A canister of 30 kg hangs from a drone by an 8 mm bar, and this hook holds it until a servo lets go. It swings on a 6 mm pin in a slot 6.6 mm wide. All positions are from that pin, in millimetres.

The bar's centre is 10 left and 23 below, in a vertical guide 9 wide. A round pawl of radius 11, centred 56 left and 8 below, must block the hook when shut. When the pawl turns away, a flat on it, 4.5 from its centre, faces the pin to let the hook by. The load alone must then open the hook, even with friction of 0.7. The carrier's flat underside is 7 above.

A 3.4 mm spring presses down 8.5 to the right, on a seat 1 below, to shut the hook again. A new bar pushed up from below must snap in. On the ground a 4 mm safety screw crosses 6.5 right and 17 below, and must stop the hook opening. Outdoor use; 200 a year.

The bar slides on the hook under load at each drop, so it is 420 stainless, 6 mm thick, milled, hardened to about 50 HRC and passivated. Left soft, it would wear and rust.

The bill's upper face slopes 25° down to its tip. The load's line then passes 18.8 mm from the pin, against 20.6 mm for friction on the bill and 3 mm for friction on the pin, so the hook opens up to a friction of about 0.8. That leaves a margin over 0.7 for spring and guide. With 300 N on the bill, the hook turns with 6.2 N m. Its tail meets the pawl 46 mm out, which cuts the force there to about 134 N.

The shank is 8.5 mm wide and sees roughly 64 MPa. Its back stands 0.5 mm from the safety screw. A 62° ramp under the bill lets a new bar push the hook aside. The heel has a seat for the spring, and meets the carrier's underside after 20° of swing, which ends the travel.

CAD program (CadQuery, mm):

```python
"""Release hook. x, y as the aircraft's x, z, from the hook's pin. The bill slopes down to its tip, so the load pushes it aside once the pawl lets the tail by.
A spring on its heel shuts it again, and the ramp under its bill lets the next bail push in."""

import cadquery as cq
from math import atan2, cos, degrees, radians, sin, tan

CORNER = 3.2
BEAM_Z = 474
GUIDE_SLOT = 9
HOOK_T, HOOK_PIN, HOOK_ANGLE, HOOK_BACK = 6, (10, 467), 20, 4
BILL_SLOPE, BILL_TIP, BILL_RAMP = 25, -1, 62  # the load opens the hook at any friction up to 0.7
HOOK_SPRING_AT = (8.5, -1)
PAWL_AT = (-46, 459)
PAWL_R = 11
PAWL_TOUCH = 55
PAWL_LINE = degrees(atan2(HOOK_PIN[1] - PAWL_AT[1], HOOK_PIN[0] - PAWL_AT[0]))
BAIL_Z = 444
BAIL_D = 8


def turned(point, angle):
    (x, y), a = point, radians(angle)
    return x * cos(a) - y * sin(a), x * sin(a) + y * cos(a)


def rounded(*corners):
    """A polygon through (x, y) or (x, y, radius) corners."""
    face = cq.Face.makeFromWires(cq.Wire.makePolygon([cq.Vector(*c[:2]) for c in corners], close=True))
    for c in corners:
        if len(c) > 2:
            at = cq.Vector(*c[:2])
            face = face.fillet2D(c[2], [min(face.Vertices(), key=lambda v: (v.Center() - at).Length)])
    return face.outerWire()


seat_x, seat = HOOK_SPRING_AT
touch = cq.Vector(0, BAIL_Z) - cq.Vector(*HOOK_PIN) + cq.Vector(*turned((0, -BAIL_D / 2), BILL_SLOPE))
bill = lambda x: (x, touch.y + (x - touch.x) * tan(radians(BILL_SLOPE)))
tip, throat = bill(BILL_TIP - HOOK_PIN[0]), bill(GUIDE_SLOT / 2 + 1 - HOOK_PIN[0])
low = tip[1] - (throat[0] - tip[0]) * tan(radians(BILL_RAMP))
tail = [(cq.Vector(*PAWL_AT) - cq.Vector(*HOOK_PIN) + cq.Vector(*turned((PAWL_R, y), PAWL_LINE + PAWL_TOUCH))).toTuple()[:2] for y in (0.6, -4)]
heel, top = turned((15, BEAM_Z - HOOK_PIN[1]), -HOOK_ANGLE), BEAM_Z - HOOK_PIN[1] - 0.5
outline = rounded((*tip, 0.5), (throat[0], low, 2), (HOOK_BACK, low, 5), (HOOK_BACK, -12, CORNER), (heel[0], seat - 2), heel, (seat_x + 3.3, heel[1]), (seat_x + 3.3, seat, 1.6), (seat_x - 3.3, seat, 1.6),
                  (seat_x - 3.3, top, 5), (tail[0][0] + 22, top), (tail[0][0] + 0.5, top - 1.5, 1), *tail, (-10, -5, 6), (throat[0], -14, 8), (*throat, CORNER))

result = cq.Workplane("XY").add(outline).toPending().extrude(HOOK_T).cut(cq.Workplane("XY").circle(3.05).extrude(HOOK_T))
```
